This housing holds a stage's screw against 3,240 N either way and carries the motor; 1,500 a year. Origin: rail end, screw axis; x toward the motor.

- **Rail:** M4 threads at y ±35, z −21 and 7. 4 mm pins stand out 5 mm at y ±37, z −7; allow 0.2 mm shift for centring.
- **Bearings:** 28 mm outside, x 8 to 24. A 37 mm square cover clamps them, M4 on a 28 mm square.
- **Shaft:** 22 mm lock nut, fitted from the motor side; 40 mm coupling, tightened from above.
- **Motor:** 50 mm spigot, four M4 on a 60 mm circle.
- **Buffer:** 13 × 11 mm, M4 stud, y 22, z 7, front at x −2.
- **Block:** reaches x 3; its nipple x 12 at y −22, z 10; its seal x 4.3, y ±34 at z 1 and −11; its side seals x 1.1, y ±33 at z 14 to 16.
- **Room:** z −28 to 42, y ±47, x 100.

Much of this part is empty space for the coupling, so it is cast in A356 in a permanent mould, with 1.5° draft, and machined at its ends and seats.

The coupling pocket is 61 mm wide and open at top and bottom. Its drafted wall would end at x 23.9, just where the bearings need a shoulder. A 40 mm wide rib adds 4 mm there. At 3,240 N the shoulder sees about 9 MPa in shear.

The rail side has a recess 9.3 mm deep for cover and block, with a deeper pocket for the nipple and four at its sides for the seal. The buffer stands on a land at x 9. The side seals are wider than the recess: with the buffer fully squeezed, their rubber lips would run 1.1 mm into the face beside it. Two more 8 mm pockets, 2 mm deep, at y ±30.5, z 15, take them with 0.9 mm to spare.

Four M4 screws go in from the motor face through deep counterbores. The pin holes are 4.5 mm, which allows 0.25 mm of shift each way. The underside stays 1 mm off the bed, so only the rail locates the housing.

The model, in FreeCAD:

```python
"""Motor housing."""

import FreeCAD as App
import Part
from FreeCAD import Vector
import math

CHANNEL_W = 61
EDGE, SMALL_EDGE = 0.5, 0.3  # edge breaks and lead-in chamfers
AXIS_Z = 28  # screw axis above the bed
END_Y = 35
END_Z = (-21, 7)
END_M = 4
DOWEL_Y = 37
DOWEL_Z = -7
DOWEL_D = 4
HOUSING_BOTTOM = 1 - AXIS_Z  # the underside stays 1 clear of the bed
CLEAR = {3: 3.4, 4: 4.5}  # clearance holes
TAPS = {2: (0.4, 1.6), 2.6: (0.45, 2.15), 3: (0.5, 2.5), 4: (0.7, 3.3), 6: (1, 5)}  # pitch and core drill
ROW_Z = (1, -11)
PORT_Y = -22
PORT_Z = 10
HOUSING_L, HOUSING_W, HOUSING_TOP, HOUSING_R, HOUSING_EDGE_R = 87.5, 83, 35, 4, 1.5
WALL_T, FLANGE_T, POCKET_W, POCKET_R = 23, 14, 61, 3
STEP_L, FOOT_TOP, NOSE_W, NOSE_TOP, NOSE_R = 15.5, 19, 72, 31.5, 4
RECESS_TOP, RECESS_BOTTOM, RECESS_DEPTH, RECESS_R = 26, -19.5, 9.3, 3.5
BUFFER_SEAT = 9  # depth of the land in the recess that the buffer stands on
CAST_DRAFT, CAST_STOCK, CAST_R = 1.5, 1, 1.5
PAD_X, PAD_L, PAD_DEPTH = 44.5, 20, 1  # milled flat on the near wall
PILOT_D, MOTOR_PCD, MOTOR_M, MOTOR_DEPTH = 50, 60, 4, 8  # pilot 50 H8 and 4 x M4 on PCD 60, for the motor's adapter plate
SINK_D = 7.5
SINK_X = 21.5
FIXED = (12, 28, 8)  # 7001 angular contact bearing, a face-to-face pair for 3240 N of thrust: bore, outside, width
SEAT_X, SHOULDER_D, RIB_W, RIB_T, RIB_TOP = 8, 24, 40, 4, 24  # a rib in the pocket backs the shoulder
COVER_SQUARE = 28
COVER_M = 4
NIPPLE_ROOM_D, NIPPLE_ROOM_DEPTH = 8, 4  # the nipple enters here while the buffer is squeezed
SCOOP_ROOM_D, SCOOP_ROOM_DEPTH = 8, 5  # and the block's seal here
SIDE_ROOM_D, SIDE_ROOM_DEPTH, SIDE_ROOM_Z = 8, 2, 15  # and the lips of its side seals here
COVER_TAP_DEPTH = 10
DOWEL_HOLE_DEPTH = 6
STOP_Y = 22
STOP_Z = 7
STOP_M = 4
STOP_D = 13
BUFFER_TAP_DEPTH = 9.5
SIDES = (1, -1)
ORIGIN, X, Y, Z = Vector(0, 0, 0), Vector(1, 0, 0), Vector(0, 1, 0), Vector(0, 0, 1)


def facing(x, y, z, way):
    """A place on a face whose normal is way."""
    return App.Placement(Vector(x, y, z), App.Rotation(Z, way))


def polygon(points):
    """A flat face with these corners."""
    return Part.Face(Part.makePolygon(points + points[:1]))


def core_depth(size, depth):
    """How deep the core drill's full diameter goes under a thread of that depth."""
    return depth + 2 * TAPS[size][0]


def drilled(d, depth):
    """A blind hole with a 140 degree point, down from its mouth."""
    tip = depth + d / 2 * math.tan(math.radians(20))
    profile = polygon([Vector(0, 0, 0), Vector(0, 0, -tip), Vector(d / 2, 0, -depth), Vector(d / 2, 0, 0)])
    return profile.revolve(ORIGIN, Z, 360)


def tapped(size, depth):
    """A blind tapped hole with its core hole and chamfer, down from its mouth."""
    core, deep = TAPS[size][1] / 2, core_depth(size, depth)
    profile = polygon([
        Vector(0, 0, 0),
        Vector(0, 0, -deep - core * math.tan(math.radians(20))),
        Vector(core, 0, -deep),
        Vector(core, 0, -depth),
        Vector(size / 2, 0, -depth),
        Vector(size / 2, 0, -size * 0.05),
        Vector(size * 0.55, 0, 0),
    ])
    return profile.revolve(ORIGIN, Z, 360)


def lead_in(d):
    """The chamfer at the mouth of a hole or groove."""
    return Part.makeCone(d / 2 + SMALL_EDGE, d / 2 - SMALL_EDGE, 2 * SMALL_EDGE, ORIGIN, -Z)


END_SCREWS = [(s * END_Y, z) for s in SIDES for z in END_Z]
DOWELS = [(s * DOWEL_Y, DOWEL_Z) for s in SIDES]
SCOOP_ROOMS = [(s * CHANNEL_W / 2, z) for s in SIDES for z in ROW_Z]
COVER_SCREWS = [(a * COVER_SQUARE / 2, b * COVER_SQUARE / 2) for a in SIDES for b in SIDES]
MOTOR_HOLES = [(a * MOTOR_PCD / 2 * math.cos(math.pi / 4), b * MOTOR_PCD / 2 * math.sin(math.pi / 4)) for a in SIDES for b in SIDES]


def cast_lean(z):
    """How far a side of the motor housing has leaned in at that height."""
    return (z - HOUSING_BOTTOM) * math.tan(math.radians(CAST_DRAFT))


def drafted(start, end, width, top):
    """A block on the base from start to end along X, its four sides leaning in."""
    lean = cast_lean(top)
    block = Part.makeWedge(start, HOUSING_BOTTOM, -width / 2, -width / 2 + lean, start + lean,
                           end, top, width / 2, width / 2 - lean, end - lean)
    block.rotate(ORIGIN, X, 90)
    return block


def pocket_outline(z):
    """The pocket's rounded outline at that height; it narrows downwards."""
    lean = cast_lean(HOUSING_TOP) - cast_lean(z)
    r = POCKET_R - lean
    x1, x2 = WALL_T + POCKET_R, HOUSING_L - FLANGE_T - POCKET_R
    y = POCKET_W / 2 - POCKET_R
    corners = [(x2, y, 0), (x1, y, 90), (x1, -y, 180), (x2, -y, 270)]
    arcs = [Part.makeCircle(r, Vector(cx, cy, z), Z, a, a + 90) for cx, cy, a in corners]
    edges = []
    for i, arc in enumerate(arcs):
        edges += [Part.makeLine(arcs[i - 1].Vertexes[-1].Point, arc.Vertexes[0].Point), arc]
    return Part.Wire(edges)


def coupling_pocket():
    """Open at top and bottom; the rib on its bearing wall runs down to the base."""
    lean = cast_lean(HOUSING_TOP)
    front = WALL_T + lean + RIB_T
    back = front - 2 * RIB_T
    half, wide = RIB_W / 2, RIB_W / 2 + 2 * RIB_T
    foot = polygon([Vector(back, -wide, HOUSING_BOTTOM), Vector(front, -half, HOUSING_BOTTOM),
                    Vector(front, half, HOUSING_BOTTOM), Vector(back, wide, HOUSING_BOTTOM)])
    # each leaning prism gives the draft of the front and of one flank
    leaning = foot.extrude(Vector(-lean, -lean * math.tan(math.radians(22.5)), HOUSING_TOP - HOUSING_BOTTOM))
    rib = leaning.common(leaning.mirror(ORIGIN, Y))
    # the rib's top slopes down from the wall, 2 down for 1 out
    low = HOUSING_BOTTOM - 1
    x_top, x_low = WALL_T + (RIB_TOP - HOUSING_TOP) / 2, WALL_T + (RIB_TOP - low) / 2
    slope = polygon([Vector(x_top, -HOUSING_W / 2, HOUSING_TOP), Vector(x_top, -HOUSING_W / 2, low),
                     Vector(x_low, -HOUSING_W / 2, low)])
    rib = rib.common(slope.extrude(Vector(0, HOUSING_W, 0)))
    pocket = Part.makeLoft([pocket_outline(HOUSING_BOTTOM), pocket_outline(HOUSING_TOP)], True, True)
    return pocket.cut(rib)


def upright(shape):
    """The edges that run from the base to the top."""
    return [e for e in shape.Edges if e.BoundBox.ZLength > HOUSING_TOP - HOUSING_BOTTOM - 1]


def top_edges(shape):
    """The edges of the highest face."""
    return max(shape.Faces, key=lambda f: f.CenterOfMass.z).Edges


def motor_housing_casting():
    """As cast: parted at the base, with stock on both ends."""
    stock = CAST_STOCK + cast_lean(HOUSING_TOP)
    nose = drafted(-stock, STEP_L + HOUSING_R, NOSE_W, NOSE_TOP)
    nose = nose.makeFillet(NOSE_R, [e for e in top_edges(nose) if abs(e.CenterOfMass.y) > 1])
    foot = drafted(-stock, STEP_L + HOUSING_R, HOUSING_W, FOOT_TOP)
    start = STEP_L - cast_lean(HOUSING_TOP)
    casting = drafted(start, HOUSING_L + stock, HOUSING_W, HOUSING_TOP)
    casting = casting.makeFillet(HOUSING_R, [e for e in upright(casting) if e.CenterOfMass.x > WALL_T])
    casting = casting.makeFillet(2 * HOUSING_EDGE_R, [e for e in upright(casting) if e.CenterOfMass.x < WALL_T])
    casting = casting.makeFillet(HOUSING_EDGE_R, top_edges(casting))
    casting = casting.fuse(nose).removeSplitter()
    casting = casting.fuse(foot).removeSplitter()
    casting = casting.makeFillet(CAST_R, [e for e in casting.Edges if abs(e.CenterOfMass.z - NOSE_TOP) < 0.01
                                          and e.CenterOfMass.x > 0 and e.BoundBox.YLength > NOSE_W / 2])
    return casting.cut(coupling_pocket())


def recess(depth):
    """The room behind the rail's end, for the bearing cover, the buffer and the grease nipple."""
    room = Part.makeBox(depth, CHANNEL_W, RECESS_TOP - RECESS_BOTTOM, Vector(0, -CHANNEL_W / 2, RECESS_BOTTOM))
    return room.makeFillet(RECESS_R, [e for e in room.Edges if abs(e.CenterOfMass.x - depth / 2) < 0.01])


front, back = -X, X
housing = motor_housing_casting()
housing = housing.common(Part.makeBox(HOUSING_L, 2 * HOUSING_W, 2 * HOUSING_W, Vector(0, -HOUSING_W, -HOUSING_W)))
housing = housing.cut(recess(BUFFER_SEAT))

# sunk clear of the cover, round the buffer's land
y_end, z_low, z_high = CHANNEL_W / 2 + 1, STOP_Z - STOP_D / 2, STOP_Z + STOP_D / 2
land = Part.Wire([
    Part.makeLine(Vector(0, y_end, z_high), Vector(0, STOP_Y, z_high)),
    Part.Arc(Vector(0, STOP_Y, z_high), Vector(0, STOP_Y - STOP_D / 2, STOP_Z), Vector(0, STOP_Y, z_low)).toShape(),
    Part.makeLine(Vector(0, STOP_Y, z_low), Vector(0, y_end, z_low)),
    Part.makeLine(Vector(0, y_end, z_low), Vector(0, y_end, z_high)),
])
floor = recess(RECESS_DEPTH).cut(Part.Face(land).extrude(Vector(RECESS_DEPTH, 0, 0)))
floor = floor.makeFillet(RECESS_R, [e for e in floor.Edges if abs(e.CenterOfMass.x - RECESS_DEPTH / 2) < 0.01
                                    and e.CenterOfMass.y > STOP_Y + 1 and abs(e.CenterOfMass.z - STOP_Z) < STOP_D])
housing = housing.cut(floor)

# bearing seat and motor pilot, in line
r, p, shoulder, pocket = FIXED[1] / 2, PILOT_D / 2, SEAT_X + 2 * FIXED[2], HOUSING_L / 2
bore = polygon([
    Vector(RECESS_DEPTH, 0, 0),
    Vector(RECESS_DEPTH, r + EDGE, 0),
    Vector(RECESS_DEPTH + EDGE, r, 0),
    Vector(shoulder, r, 0),
    Vector(shoulder, SHOULDER_D / 2, 0),
    Vector(pocket, SHOULDER_D / 2, 0),
    Vector(pocket, p, 0),
    Vector(HOUSING_L - EDGE, p, 0),
    Vector(HOUSING_L, p + EDGE, 0),
    Vector(HOUSING_L, 0, 0),
])
housing = housing.cut(bore.revolve(ORIGIN, X, 360))

for y, z in END_SCREWS:
    housing = housing.cut(Part.makeCylinder(SINK_D / 2, HOUSING_L - SINK_X, Vector(SINK_X, y, z), X))
    housing = housing.cut(Part.makeCylinder(CLEAR[END_M] / 2, HOUSING_L, Vector(0, y, z), X))

holes = [(tapped(MOTOR_M, MOTOR_DEPTH), facing(HOUSING_L, y, z, back)) for y, z in MOTOR_HOLES]
holes += [(tapped(COVER_M, COVER_TAP_DEPTH), facing(RECESS_DEPTH, y, z, front)) for y, z in COVER_SCREWS]
holes += [(tapped(STOP_M, BUFFER_TAP_DEPTH), facing(BUFFER_SEAT, STOP_Y, STOP_Z, front))]
holes += [(drilled(NIPPLE_ROOM_D, NIPPLE_ROOM_DEPTH), facing(RECESS_DEPTH, PORT_Y, PORT_Z, front))]
for y, z in DOWELS:
    holes += [(drilled(CLEAR[DOWEL_D], DOWEL_HOLE_DEPTH), facing(0, y, z, front)),
              (lead_in(CLEAR[DOWEL_D]), facing(0, y, z, front))]
for hole, place in holes:
    housing = housing.cut(hole.transformed(place.toMatrix()))

for y, z in SCOOP_ROOMS:
    housing = housing.cut(Part.makeCylinder(SCOOP_ROOM_D / 2, SCOOP_ROOM_DEPTH, Vector(0, y, z), X))
for s in SIDES:
    housing = housing.cut(Part.makeCylinder(SIDE_ROOM_D / 2, SIDE_ROOM_DEPTH, Vector(0, s * CHANNEL_W / 2, SIDE_ROOM_Z), X))
housing = housing.cut(Part.makeBox(PAD_L, HOUSING_W / 2, PAD_DEPTH,
                                   Vector(PAD_X - PAD_L / 2, -HOUSING_W * 3 / 4, HOUSING_TOP - PAD_DEPTH)))

result = housing.removeSplitter()
Part.show(result)
```
